The front wheels of our toy robot car run free; this is their rim. All sizes are in mm, taken along the axle from the middle of the tyre, outward positive.

It sits on a brick-system cross axle, 4.8 across with 1.8 arms, between a shoulder at -6 and the axle's end at +6. The end should lie flush. Inward of the shoulder the axle is a plain sleeve, 8 across.

A rubber tyre, 20 wide, is stretched over the rim. As moulded its bore is 29.8, with a central groove 0.5 deep and 1 wide at the bottom, flanks at 45 degrees.

When a child leans on the car, 43 N comes up through the tyre. In tight turns the wheel scrubs sideways. Children swap wheels, so it must pull off with 25 to 65 N and go back on. Output: 40,000 a year.

No drive torque passes here, so the load of 43 N and the sideways scrubbing set the shape. The hub is 12 mm long and fills the cross from shoulder to tip, which supports the rim against tilting and leaves the axle's end flush. At 7.4 mm across it keeps about 1.2 mm of wall outside the arms.

The rim is ABS, injection moulded and drawn along the axle. Five deep spokes run from the hub to the barrel and widen from 2.2 to 3.6 mm. Each has a blind socket, 2.2 mm across, in its face.

The hole grips only over its middle 3 mm, 0.03 mm tight on the arms' tips, and opens with draft to both ends. That short land is what the toolmaker adjusts to reach the pull-off force.

Outside, the seat is 30.4 mm across at the lips, 2 per cent over the tyre's bore. A ridge 31.4 mm across fits the tyre's groove, and the mould's outer parting line hides there.

CAD program (FreeCAD, mm):

```python
"""Front rim."""

import math
import FreeCAD as App
import Part
from FreeCAD import Vector

CROSS_D = 4.8
CROSS_ARM = 1.8
CROSS_GRIP = 0.03  # on the tips only; the hub pins are stoned at the trial of the mould until a wheel pulls off with 30 to 55 N
CROSS_GRIP_L = 3
LEAD_IN = 0.3
WALL = 1.5
DRAFT = 1
RIB_DRAFT = 0.5
RIM_W = 20.4
RIDGE_H = 0.6  # only a default of tyre_seat; the ridge that locates this tyre is FRONT_RIDGE_H
RIDGE_W = 1
FRONT_RIDGE_H = 0.5
SPOKES = 5
FRONT_RIM_D = 30.4
FRONT_DISH = (14.2, 13, 11.8, 13.6)  # inside radius at the lips, at the ledge, of the ring and behind it
FRONT_RING_Z = 4
FRONT_HUB_D = 7.4
FRONT_HUB_L = 12
SPOKE_Z = (-3, 4.7)
SPOKE_W = (2.2, 3.6)  # at the hub and at the socket
SPOKE_SOCKET_R = 11.2
SPOKE_SOCKET_D = 2.2
SPOKE_SOCKET_DEPTH = 5
SIDES = (-1, 1)  # inward, outward along the axle
ORIGIN = Vector(0, 0, 0)
AXLE = Vector(0, 0, 1)


def slope(degrees):
    return math.tan(math.radians(degrees))


def cross(z, d=CROSS_D, arm=CROSS_ARM):
    """The section of a brick-system cross axle."""
    r, a = d / 2, arm / 2
    end = math.sqrt(r**2 - a**2)
    edges = []
    for c, s in [(1, 0), (0, 1), (-1, 0), (0, -1)]:
        start, middle, stop, corner, following = [
            Vector(c * x - s * y, s * x + c * y, z)
            for x, y in [(end, -a), (r, 0), (end, a), (a, a), (a, end)]
        ]
        edges += [
            Part.Arc(start, middle, stop).toShape(),
            Part.LineSegment(stop, corner).toShape(),
            Part.LineSegment(corner, following).toShape(),
        ]
    return Part.Wire(edges)


def half_section(points):
    """A profile of (radius, z) to revolve."""
    corners = [Vector(r, 0, z) for r, z in points]
    return Part.Face(Part.makePolygon(corners + corners[:1]))


def cross_hole(length):
    """A cross hole about z = 0: it grips in the middle, and opens with draft to a lead-in at each mouth."""
    mouth = length / 2 - LEAD_IN
    opened = 2 * (mouth - CROSS_GRIP_L / 2) * slope(DRAFT)
    half = [(CROSS_GRIP_L / 2, 0), (mouth, opened), (length / 2, opened + LEAD_IN)]
    sections = [(-z, more) for z, more in reversed(half)] + half
    return Part.makeLoft([cross(z, CROSS_D - CROSS_GRIP + more, CROSS_ARM + more) for z, more in sections], True, True)


def tyre_seat(d, ridge=RIDGE_H):
    """A rim's outside from lip to lip, with the ridge in the middle."""
    root = d / 2 + RIM_W / 2 * slope(DRAFT)
    half = [(d / 2, RIM_W / 2), (root, RIDGE_W / 2 + ridge), (d / 2 + ridge, RIDGE_W / 2)]
    return half + [(r, -z) for r, z in reversed(half)]


def around(shape):
    """One copy of a shape for each spoke."""
    return [shape.rotated(ORIGIN, AXLE, turn) for turn in range(0, 360, 360 // SPOKES)]


def spoke_sockets():
    socket = Part.makeCone(
        SPOKE_SOCKET_D / 2,
        SPOKE_SOCKET_D / 2 - SPOKE_SOCKET_DEPTH * slope(DRAFT),
        SPOKE_SOCKET_DEPTH,
        Vector(SPOKE_SOCKET_R, 0, SPOKE_Z[1]),
        Vector(0, 0, -1),
    )
    return around(socket)


lip, ledge, ring, barrel = FRONT_DISH
back, face = SPOKE_Z
root, tip = (w / 2 for w in SPOKE_W)
flank = [(CROSS_D / 2, root), (SPOKE_SOCKET_R, tip), (lip, tip)]
inside = [(lip, -RIM_W / 2), (barrel, FRONT_RING_Z - WALL), (ring, FRONT_RING_Z - WALL), (ring, FRONT_RING_Z), (ledge, FRONT_RING_Z), (lip, RIM_W / 2)]

rim = half_section(tyre_seat(FRONT_RIM_D, FRONT_RIDGE_H) + inside).revolve(ORIGIN, AXLE, 360)

hub = []
for way in SIDES:
    length = FRONT_HUB_L / 2 - way * FRONT_RING_Z
    hub.append(Part.makeCone(
        FRONT_HUB_D / 2,
        FRONT_HUB_D / 2 - length * slope(RIB_DRAFT),
        length,
        Vector(0, 0, FRONT_RING_Z),
        Vector(0, 0, way),
    ))

corners = [Vector(x, -y, FRONT_RING_Z) for x, y in flank] + [Vector(x, y, FRONT_RING_Z) for x, y in reversed(flank)]
outline = Part.makePolygon(corners + corners[:1])
drafted = Part.Face(outline).makeOffset2D((back - FRONT_RING_Z) * slope(RIB_DRAFT), 2).Faces[0].OuterWire
drafted.translate(Vector(0, 0, back - FRONT_RING_Z))
spoke = Part.makeLoft([outline, drafted], True, True)

boss = tip - 0.1
boss_start = Vector(SPOKE_SOCKET_R, -boss, FRONT_RING_Z)
boss_end = Vector(SPOKE_SOCKET_R, boss, FRONT_RING_Z)
raised = Part.Wire([
    *Part.makePolygon([corners[0], corners[1], boss_start]).Edges,
    Part.Arc(boss_start, Vector(SPOKE_SOCKET_R + boss, 0, FRONT_RING_Z), boss_end).toShape(),
    *Part.makePolygon([boss_end, corners[4], corners[5], corners[0]]).Edges,
])
spoke_front = Part.Face(raised).extrude(Vector(0, 0, face - FRONT_RING_Z))

rim = rim.multiFuse(hub + around(spoke) + around(spoke_front)).removeSplitter()
rim = rim.cut(spoke_sockets())
rim = rim.cut(cross_hole(FRONT_HUB_L))

result = rim
Part.show(result)
```
